Design the short shaft that joins worm wheel and lead screw in a recliner actuator. Positions are in mm along its axis, from the gearbox's front face.

- Front bearing, bore 17: 38.5 to 45.5. Thrust bearing, bore 17: 76 to 88, held behind by a DIN 471 circlip 17 × 1.
- Worm wheel: hexagonal bore 19.05 across flats from 49 to 65. A 3.5 mm nose in front, bored 17.25, is to be trapped against the front bearing.
- Lead screw: enters from the front with a spigot 10.98 in diameter and 36 long, its shoulder at 38.5, and a 4 × 18 spring pin across it at 68.5.

The shaft carries 4.1 N m and 2,100 N of thrust in either direction, at up to 125 rpm. The housing leaves room to 93.5. We need 100,000 a year.

Hexagon bar 19 mm across flats, in C45, already has the wheel's drive on it, so no key or spline has to be cut. The bar is sawn and both ends are turned. The cross hole is drilled, and the two bearing seats are ground in one holding so that they run true to each other.

The hexagon stays from 49 to 76. Its front end traps the wheel's nose. Its rear end is the thrust shoulder: 86 mm² beyond the 17 mm seat, of which the 0.6 mm corner in the bearing's bore leaves 52 mm² in contact, or about 40 MPa at 2,100 N. That is light for C45. In the other direction the circlip carries the load, in a groove 16.2 mm in diameter and 1.1 mm wide.

The seats are 17.01 mm for a light press. The 11 mm bore is 37 mm deep, so the spigot never bottoms and the screw's shoulder bears on the shaft's face. It leaves 3 mm of wall under the front bearing and ends well before the circlip groove. The pin ends 0.5 mm below the flat on each side.

The part in FreeCAD (millimetres):

```python
"""Wheel shaft. Z runs along its axis, with 0 at the gearbox's front face. Its hexagon drives the wheel; the lead screw's spigot is pinned in its bore."""

import math
import FreeCAD as App
import Part
from FreeCAD import Vector

SPIGOT_D = 11
SPIGOT = 36
FRONT_BEARING, FRONT_BEARING_X = (17, 30, 7), 38.5
THRUST_BEARING, THRUST_BEARING_X = (17, 40, 12), 76
SHAFT_HEX = 19
SHAFT_HEX_X = 49
SHAFT_END = 92.5
SEAT_GRIP = 0.01
SCREW_PIN, SCREW_PIN_X = (4, 18), 68.5
CIRCLIP_GROOVE = (16.2, 1.1)
THRUST_BEARING_END = THRUST_BEARING_X + THRUST_BEARING[2]


def tan(degrees):
    return math.tan(math.radians(degrees))


def hexagon(flats, z):
    """Two of its flats look along Y."""
    r = flats / 2 / math.cos(math.radians(30))
    points = [Vector(r * math.cos(math.radians(a)), r * math.sin(math.radians(a)), z) for a in range(0, 360, 60)]
    return Part.Face(Part.makePolygon(points + points[:1]))


def turned(*profile):
    """Profile points are (radius, z)."""
    points = [Vector(r, 0, z) for r, z in profile]
    face = Part.Face(Part.makePolygon(points + points[:1]))
    return face.revolve(Vector(0, 0, 0), Vector(0, 0, 1), 360)


start, seat, bore = FRONT_BEARING_X, (FRONT_BEARING[0] + SEAT_GRIP) / 2, SPIGOT_D / 2
groove, groove_end = CIRCLIP_GROOVE[0] / 2, THRUST_BEARING_END + CIRCLIP_GROOVE[1]
shaft = turned((0, start), (seat - 0.5, start), (seat, start + 0.5), (seat, THRUST_BEARING_END), (groove, THRUST_BEARING_END), (groove, groove_end),
               (seat, groove_end), (seat, SHAFT_END - 0.8), (seat - 0.8, SHAFT_END), (0, SHAFT_END))
shaft = shaft.fuse(hexagon(SHAFT_HEX, SHAFT_HEX_X).extrude(Vector(0, 0, THRUST_BEARING_X - SHAFT_HEX_X))).removeSplitter()
shaft = shaft.cut(turned((0, start), (bore + 0.3, start), (bore, start + 0.3), (bore, start + SPIGOT + 1), (bore - 0.1, start + SPIGOT + 1),
                         (bore - 0.1, start + SPIGOT + 2), (0, start + SPIGOT + 2 + (bore - 0.1) * tan(20))))

pin_r = SCREW_PIN[0] / 2
pin_hole = Part.makeCylinder(pin_r, SHAFT_HEX + 2, Vector(0, SHAFT_HEX / 2 + 1, SCREW_PIN_X), Vector(0, -1, 0))
countersink = Part.makeCone(pin_r + 0.5, pin_r, 0.5, Vector(0, SHAFT_HEX / 2, SCREW_PIN_X), Vector(0, -1, 0))
shaft = shaft.cut(pin_hole).cut(countersink)

result = shaft
Part.show(result)
```
